Close the rear of an outdoor robot's sealed hull (IP55). Dimensions in mm: y from the centre line, z above ground.

The wall butts onto a U-shaped tub of 3 mm aluminium 5052, 272 wide, underside at z 76, outer bend radius 7. A foam seal meets its top at z 299.2.

It carries or passes:
- two bumper rods, 11.9 diameter, at y ±55, z 126.1, swaying 1 sideways; M4 guide screws 14 either side
- motor driver: M4 studs at y ±64, z 204 and 240
- contactor: M4 studs at y ±28, z 158
- two 22 mm controls: y ±102, z 256
- 16 mm socket: 102, 200; 16 mm button: 0, 278
- M12 breather: −102, 200
- charging block, 76 × 32, at 0, 98: M4 screws at y ±31; live M6 nuts at y ±12

Leaning on the bumper puts 23 N m on one guide. We need 200 a year.

The wall has to close the hull, take the bumper guides and carry every rear control. A flat plate does all of that, so it is laser-cut from 3.04 mm 5052, the tub's own alloy and thickness, which suits the weld. It is tumbled, welded in and powder-coated.

The lower corners have a 7.04 mm radius to follow the tub's bend. The rods pass through slots 14.2 wide and 13.2 high, which leaves 1.15 mm each side for their 1 mm sway.

Driver and contactor get 4 mm holes for flush clinch studs, so no loose screw passes the wall there. Controls have 22.3, 16.2 and 12.2 mm holes.

The charging window is 46 × 22 mm. It keeps the live nuts clear of the metal and leaves the block a sealing land of 15 mm at its ends and 5 mm above and below. Bending round the guides under 23 N m is to be proof-loaded.

CAD program (CadQuery, mm):

```python
"""Tail."""

import cadquery as cq

SHEET = 3.04
PLATE = 4.76
HEAVY_BAR = 22.225
FOAM_GAP = 2.8
CLEAR = {2: 2.4, 3: 3.4, 4: 4.5, 5: 5.5, 6: 6.6}
COVER_X = 273
COVER_Y = 156
COVER_Z = 302
OVERHANG, HULL_BEND = 20, 4
FLOOR_Z = 76
HULL_X, HULL_Y, HULL_TOP = COVER_X - OVERHANG, COVER_Y - OVERHANG, COVER_Z - FOAM_GAP
APRON_TOP = 142
APRON_Z = APRON_TOP - PLATE
GUIDE_Y = 55
GUIDE_Z = APRON_Z - HEAVY_BAR / 2
GUIDE_SCREW_Y = 14
GUIDE_PORT = (14.2, 13.2)
DRIVER_Z = 222
DRIVER_HOLES = (64, 18)
CHARGE_Z = 98
CHARGE_Y = 12
CHARGE_SCREW_Y = 31
STOP_AT, MAIN_AT, SOCKET_AT, BREATHER_AT, RELEASE_AT = (-102, 256), (102, 256), (102, 200), (-102, 200), (0, 278)
CONTACTOR_Z, CONTACTOR_HOLES = 158, 28  # here its coil's field, at the magnetic track sensor under the hull, is 3% of that of the strip on the ground which the robot follows
SIDES = (-1, 1)


def corners(a, b, about=(0, 0)):
    return [(about[0] + sa * a, about[1] + sb * b) for sa in SIDES for sb in SIDES]


DRIVER_SPOTS = corners(*DRIVER_HOLES, (0, DRIVER_Z))
GUIDE_SPOTS = [(side * GUIDE_Y, GUIDE_Z) for side in SIDES]
GUIDE_SCREWS = [(y + side * GUIDE_SCREW_Y, z) for y, z in GUIDE_SPOTS for side in SIDES]
CONTACTOR_STUDS = [(side * CONTACTOR_HOLES, CONTACTOR_Z) for side in SIDES]

charge_window = cq.Sketch().rect(2 * (CHARGE_Y + 11), 22).vertices().fillet(6).reset()

round_ = HULL_BEND + SHEET
tail = (
    cq.Workplane("YZ", origin=(HULL_X, 0, 0))
    .moveTo(0, (FLOOR_Z + HULL_TOP) / 2)
    .rect(2 * HULL_Y, HULL_TOP - FLOOR_Z)
    .extrude(-SHEET)
    .edges("|X and <Z")
    .fillet(round_)
    # the rods swing sideways in these
    .pushPoints(GUIDE_SPOTS)
    .slot2D(*GUIDE_PORT)
    .cutBlind(-SHEET)
    .pushPoints(GUIDE_SCREWS)
    .hole(CLEAR[4], SHEET)
    .pushPoints(DRIVER_SPOTS)
    .hole(4, SHEET)  # flush clinch studs
    .pushPoints([STOP_AT, MAIN_AT])
    .hole(22.3, SHEET)  # IEC 60947-5-1 panel holes
    .pushPoints([SOCKET_AT, RELEASE_AT])
    .hole(16.2, SHEET)  # M16 socket and brake release button
    .pushPoints([BREATHER_AT])
    .hole(12.2, SHEET)  # M12 breather
    .pushPoints(CONTACTOR_STUDS)
    .hole(4, SHEET)  # flush clinch studs
    .pushPoints([(s * CHARGE_SCREW_Y, CHARGE_Z) for s in SIDES])
    .hole(CLEAR[4], SHEET)
    .pushPoints([(0, CHARGE_Z)])
    .placeSketch(charge_window)
    .cutBlind(-SHEET)
)

result = tail
```
